Across the tail of a mobile robot, something has to back the rubber bumper and hold the lower edge of the rear cover. Heights are from the ground; x is from the robot's middle and y from its drive axle.

The floor plate is 4 thick with its top at 34, and ends at y 592 and x ±296 with corners of radius 12. The bumper is glued on from outside, follows that edge, and covers heights 30 to 51. Side rails end at y 540. The cover is fixed by two M5 screws from behind at x ±119.5, height 60. Corner lights fill the space from height 52.5 to 67.5 outboard of x 263, and forward round the corner to y 551.

If the robot backs into a wall, the drives push with up to 1.9 kN. Daily wet wiping; 150 a year.

The bumper needs a flush wall behind it from 30 to 51. The floor's own edge gives the lowest 4 mm, so a strip from 34 to 51 completes it. That height also passes 1.5 under the corner lights.

It is one strip of 5 mm stainless 304, bent at both corners to an outside radius of 12 like the floor, with legs that run forward to the side rails at y 540. One piece gives the glued bumper no joint at the corners. It is welded along the floor.

A push of 1.9 kN at the bumper's middle, 6.5 above the weld, gives about 30 MPa even if only 100 mm of rail takes it.

The cover's screws lie at 60, above the strip. Two ears 30 wide rise to 68 there, well inboard of the lights, and 5 mm of steel takes an M5 thread directly. The flat shape is laser cut with its ears, bent, then tapped.

The part in CadQuery (millimetres):

```python
"""Rear rail, drawn with the robot's tail toward -y: a half turn about z puts it in its place. z = 0 is the ground."""

import cadquery as cq

HALF_W = 297.5
SKIN = 1.5  # thickness of the cover's sheet
CORNER_R = 12  # inside radius of the cover's corners, and outside radius of the rail's
INNER_W = HALF_W - SKIN
TAIL_Y = 593.5  # rear face of the cover's lower edge
SILL_SCREW_Z = 60
END_SCREW_X = 119.5
FLOOR_Z, FLOOR_T = 30, 4
FLOOR_TOP = FLOOR_Z + FLOOR_T
RAIL_T = 5
RAIL_END = 540
RAIL_LOW = 51
SIDES = (1, -1)  # the robot's right and left, as the rail is drawn


def block(half_w, tail, radius):
    """Block from the rail's ends back to tail, with its two rear corners rounded."""
    return (
        cq.Workplane("XY", origin=(0, -(tail + RAIL_END) / 2, FLOOR_TOP))
        .rect(2 * half_w, tail - RAIL_END)
        .extrude(RAIL_LOW - FLOOR_TOP)
        .edges("|Z and <Y")
        .fillet(radius)
    )


RAIL_TAIL = TAIL_Y - SKIN
nose = RAIL_TAIL
radius = CORNER_R

rail = block(INNER_W, nose, radius).cut(block(INNER_W - RAIL_T, nose - RAIL_T, radius - RAIL_T))

tabs = (
    cq.Workplane("XZ", origin=(0, -nose, 0))
    .pushPoints([(s * END_SCREW_X, SILL_SCREW_Z - 5) for s in SIDES])
    .rect(30, 26)
    .extrude(-RAIL_T)
    .edges("|Y")
    .fillet(5)
)
holes = (
    cq.Workplane("XZ", origin=(0, -nose, 0))
    .pushPoints([(s * END_SCREW_X, SILL_SCREW_Z) for s in SIDES])
    .circle(5 / 2)
    .extrude(-RAIL_T)
)

result = rail.union(tabs).cut(holes)
```
